This fitting joins a folding arm to a spraying drone's hub. There are six per aircraft, 180 a year.

Datum: the arm's axis at its stop face; x outward, z up, mm.

- It sits between two 3 mm hub plates, 50 apart, which end at x = −8 (lower) and −13 (upper).
- The arm turns 38° down on an 8 mm pin across (0, −16). Its tongue is 32 wide, with a 1 mm friction washer on each side. Springs on the pin squeeze the joint with 4 kN, and the squeeze must reach the washers.
- Spread, the arm's shoulders bear at x = 0, from z = −1 to 23, outside the tongue.
- Its latch, 24 wide and reaching back to x = −38, hooks a 5 × 50 hardened dowel across (−28, 19).
- A cable plug, 21 × 10.5, must pass to the hub along the arm's axis.
- Thrust: 170 N upward, 612 beyond the pin.
- Rain and herbicide.

Thrust makes 170 × 0.612 = 104 N m. The shoulders push about 27 mm above the pin, so the pin pulls with 3.9 kN. Two 8 mm cheeks carry it at 3,900 / (2 × 8 × 8) = 30 MPa, which 6061-T6 takes easily. The fork is milled and anodised. Pin and dowel holes are cut from one side, so both cheeks line up.

The gap is 34 mm for tongue and washers, with 6.2 mm corners for the cutter. A 12 mm web joins the cheeks at the back. Its notch, 22 mm wide and open at the top, lets the plug through.

Two 5.9 mm spigots on top and two below pass the moment into the plates in shear, about 1.06 kN each. M4 screws only hold the plates on. The front ones sit 35 mm behind the pin, which leaves the cheeks free to flex inward onto the friction washers.

CAD program (build123d, mm):

```python
"""Hinge fork. Its cheeks keep the latch's pin in the arm's tongue. The hub's side walls, which end beside the fork, keep the catch dowel in."""

from build123d import *

SUB = Mode.SUBTRACT
FOOT = (Align.CENTER, Align.CENTER, Align.MIN)
UP, DOWN = (0, 0, 1), (0, 0, -1)
SIDES = (1, -1)
PITCH = {3: 0.5, 4: 0.7, 5: 0.8, 6: 1, 8: 1.25}
TAP_RUNOUT = 3  # pitches of core hole under a blind thread
LEAD_IN = 0.5
DOWEL_GRIP = 0.02  # a dowel's hole is cut with the stock undersize reamer
GAP = 50
FOLD_DROP = 16
FORK_L, FORK_W, FORK_BACK, FORK_R, LUG_R = 64, 50, 12, 6.2, 9
NOTCH_W, NOTCH_Z = 22, -12
FORK_SCREWS = [(x, s * y) for x, y in ((-58, 18), (-35, 21)) for s in SIDES]  # well behind the pin, so that the cheeks can close on the friction washers
FORK_TAP = 8
SPIGOT_D, SPIGOT_H, SPIGOTS = 6, 2.6, [(-46, s * 21) for s in SIDES]  # they take the arm's moment into both plates in shear
FOLD_PIN_D = 8
TONGUE_W = 32
FOLD_WASHER_T = 1
FORK_GAP = TONGUE_W + 2 * FOLD_WASHER_T
LATCH_X = -8
LATCH_Z = 19
CATCH_REACH = 20
CATCH_D = 5


def aim(at, along):
    """A place whose z points along a direction."""
    return Plane(origin=at, z_dir=along).location


def rod(at, along, d, length, mode=Mode.ADD):
    with Locations(aim(at, along)):
        Cylinder(d / 2, length, align=FOOT, mode=mode)


def hole(at, along, d, depth, lead_in=0):
    rod(at, along, d, depth, SUB)
    if lead_in:
        with Locations(aim(at, along)):
            Cone(d / 2 + lead_in, d / 2, lead_in, align=FOOT, mode=SUB)


def tapped(at, along, d, depth):
    """A blind thread at its major diameter, with the core hole under it."""
    hole(at, along, d, depth)
    hole(at, along, d - PITCH[d], depth + TAP_RUNOUT * PITCH[d])


def block(x, y, z, mode=Mode.ADD):
    with Locations((min(x), min(y), min(z))):
        Box(abs(x[1] - x[0]), abs(y[1] - y[0]), abs(z[1] - z[0]), align=Align.MIN, mode=mode)


def corners(sketch, *points):
    """The corners of a sketch that lie nearest to some points."""
    return [sketch.vertices().sort_by_distance((*p, 0))[0] for p in points]


with BuildPart() as part:
    with BuildSketch(Plane.XZ) as cheek:
        with Locations((-FORK_L / 2, 0)):
            Rectangle(FORK_L, GAP)
        with Locations((0, -FOLD_DROP)):
            Circle(LUG_R)
        fillet(corners(cheek, (0, LUG_R - FOLD_DROP)), FORK_R)
    extrude(amount=FORK_W / 2, both=True)
    with BuildSketch():
        with Locations((FORK_BACK - FORK_L + 40, 0)):
            RectangleRounded(80, FORK_GAP, FORK_R)
    extrude(amount=GAP / 2, both=True, mode=SUB)
    block((-FORK_L, 0), (-NOTCH_W / 2, NOTCH_W / 2), (NOTCH_Z, GAP / 2), SUB)  # cable way
    hole((0, FORK_W / 2, -FOLD_DROP), (0, -1, 0), FOLD_PIN_D, FORK_W, LEAD_IN)
    hole((LATCH_X - CATCH_REACH, FORK_W / 2, LATCH_Z), (0, -1, 0), CATCH_D - DOWEL_GRIP, FORK_W, LEAD_IN)
    for x, y in SPIGOTS:
        for s in SIDES:
            rod((x, y, s * GAP / 2), (0, 0, s), SPIGOT_D - 0.1, SPIGOT_H)
    for x, y in FORK_SCREWS:
        tapped((x, y, GAP / 2), DOWN, 4, FORK_TAP)
        tapped((x, y, -GAP / 2), UP, 4, FORK_TAP)

result = part.part
```
